Hoses reach a copper cold plate through swivel elbows that plug in from above; this part receives one elbow. Two go on each plate, so 40,000 a year.

Datum: the plate's top face, on the port's axis. The plate offers a 9 mm hole through a roof 1.5 thick, and round it a recess 0.4 deep, 16.2 x 13.2 overall. Under the roof runs a duct, at the outlet 10 wide and across the recess's long direction.

The elbow's nose is 6.95 and carries an O-ring 7 x 1.5. From the rim down it needs a bore of 10 for 1.8, then 9.4 to a shoulder 5.4 deep, then 7, with at least 3 of guide. A round-wire snap ring DIN 7993 B 10, its groove 0.7 below the rim, keeps the elbow in and must come out with a pick. Pressure reaches 15 bar; the hose may pull 40 N sideways, 20 up. The rim may stand 9 high.

The joint to the plate must be tight for good, so the socket is brazed on in vacuum. That rules out brass, whose zinc would boil off; copper bar is turned and milled instead.

A rim 7.5 high puts the shoulder 2.1 above the plate. With the 1.5 spigot this leaves 3.4 of plain throat to guide the nose. The spigot is 8.9, for filler in the 9 hole.

Two lobes make the foot 16 long, so at the outlet it reaches 3 past the duct on each side and hose pull goes into solid metal. Let 0.4 into the recess, they also set the angle.

In the 9.4 bore the O-ring is squeezed by 18%, and a 20 degree lead-in eases it there. Thrust is 69 mm² x 1.5 = 104 N; with the hose's 20 N upward pull, 124 N shears the 0.7 lip over the snap ring at about 8 MPa. Four notches, cut down to the groove's floor, let a pick reach the ring.

The part in FreeCAD (millimetres):

```python
"""Port socket."""

import math
import FreeCAD as App
import Part
from FreeCAD import Vector

COVER_T = 6.5
PORT_D = 9
SEAT_DEPTH = 0.4
DUCT_H = 1.5
FOOT_DEPTH = 0.4
SPIGOT_PLAY, SPIGOT_LEAD = 0.1, 0.2  # play on the diameter, for the filler
FIN_H = 2.5
LAND_STEP = 0.05
SHEET_T = 0.5
FOIL = 0.025  # braze gap on each side of a flow sheet inside the plate
ROOM_H = SEAT_DEPTH + LAND_STEP + FIN_H + SHEET_T + 2 * FOIL
SOCKET_D, SOCKET_H, RIM_FLATS = 13, 7.5, 12
LOBE_L, LOBE_W, LOBE_R, LOBE_H, LOBE_BLEND = 16, 11, 3.6, 6, 2.2
GROOVE_W, GROOVE_DEPTH = 2.5, 0.3
RIM_BORE, RIM_DEPTH, SEAL_D, SEAL_DEPTH, THROAT_D = 10, 1.8, 9.4, 5.4, 7
MOUTH_BREAK, THROAT_BREAK, LEAD_ANGLE = 0.3, 0.2, 20
RING_GROOVE_D, RING_GROOVE_W, LIP_T = 10.8, 0.9, 0.7  # under the rim, for a round-wire snap ring DIN 7993 B 10; cut square
KEY_W, KEY_REACH, KEY_R, KEY_DEPTH = 3, 5.9, 0.8, LIP_T + RING_GROOVE_W
SPIGOT_L = COVER_T - ROOM_H - DUCT_H  # through the cover's roof

Z_AXIS = Vector(0, 0, 1)


def block(length, width, height, x, z):
    return Part.makeBox(length, width, height, Vector(x - length / 2, -width / 2, z))


def upright_edges(shape):
    return [e for e in shape.Edges if isinstance(e.Curve, Part.Line) and abs(e.Curve.Direction.z) > 0.999]


def lobes():
    height = FOOT_DEPTH + LOBE_H
    body = block(LOBE_L, LOBE_W, height, 0, -FOOT_DEPTH)
    body = body.makeFillet(LOBE_R, upright_edges(body))
    body = body.fuse(Part.makeCylinder(SOCKET_D / 2, height, Vector(0, 0, -FOOT_DEPTH))).removeSplitter()
    corners = [
        e for e in upright_edges(body)
        if abs(math.hypot(e.CenterOfMass.x, e.CenterOfMass.y) - SOCKET_D / 2) < 0.001
    ]
    return body.makeFillet(LOBE_BLEND, corners)


def rim():
    height = SOCKET_H - LOBE_H
    disc = Part.makeCylinder(SOCKET_D / 2, height, Vector(0, 0, LOBE_H))
    return disc.common(block(RIM_FLATS, LOBE_L, height, 0, LOBE_H))


def bore():
    """The socket's inside as (radius, height), from the rim down."""
    step, shoulder = SOCKET_H - RIM_DEPTH, SOCKET_H - SEAL_DEPTH
    lead_in = (RIM_BORE - SEAL_D) / 2 / math.tan(math.radians(LEAD_ANGLE))
    return [(RIM_BORE / 2 + MOUTH_BREAK, SOCKET_H), (RIM_BORE / 2, SOCKET_H - MOUTH_BREAK), (RIM_BORE / 2, step),
            (SEAL_D / 2, step - lead_in), (SEAL_D / 2, shoulder),
            (THROAT_D / 2 + THROAT_BREAK, shoulder), (THROAT_D / 2, shoulder - THROAT_BREAK), (THROAT_D / 2, -SPIGOT_L)]


socket = lobes().fuse(rim())

for side in 1, -1:
    groove = block((LOBE_L - RIM_FLATS) / 2, GROOVE_W, GROOVE_DEPTH,
                   side * (LOBE_L + RIM_FLATS) / 4, LOBE_H - GROOVE_DEPTH)
    socket = socket.cut(groove)

spigot = Part.makeCylinder((PORT_D - SPIGOT_PLAY) / 2, SPIGOT_L, Vector(0, 0, -SPIGOT_L))
spigot = spigot.makeChamfer(SPIGOT_LEAD, [e for e in spigot.Edges if e.CenterOfMass.z < -SPIGOT_L + 0.001])
socket = socket.fuse(spigot)

profile = [(0, SOCKET_H), *bore(), (0, -SPIGOT_L), (0, SOCKET_H)]
inside = Part.Face(Part.makePolygon([Vector(r, 0, z) for r, z in profile])).revolve(Vector(), Z_AXIS, 360)

ring_groove = Part.makeCylinder(RING_GROOVE_D / 2, RING_GROOVE_W, Vector(0, 0, SOCKET_H - LIP_T - RING_GROOVE_W))

keyway = block(2 * KEY_REACH, KEY_W, KEY_DEPTH, 0, SOCKET_H - KEY_DEPTH)
keyway = keyway.makeFillet(KEY_R, upright_edges(keyway))

# the keyways cross at 45 degrees to the lobes
cavity = inside.multiFuse([ring_groove, keyway, keyway.rotated(Vector(), Z_AXIS, 90)])
socket = socket.cut(cavity.rotated(Vector(), Z_AXIS, 45))

result = socket.removeSplitter()
Part.show(result)
```
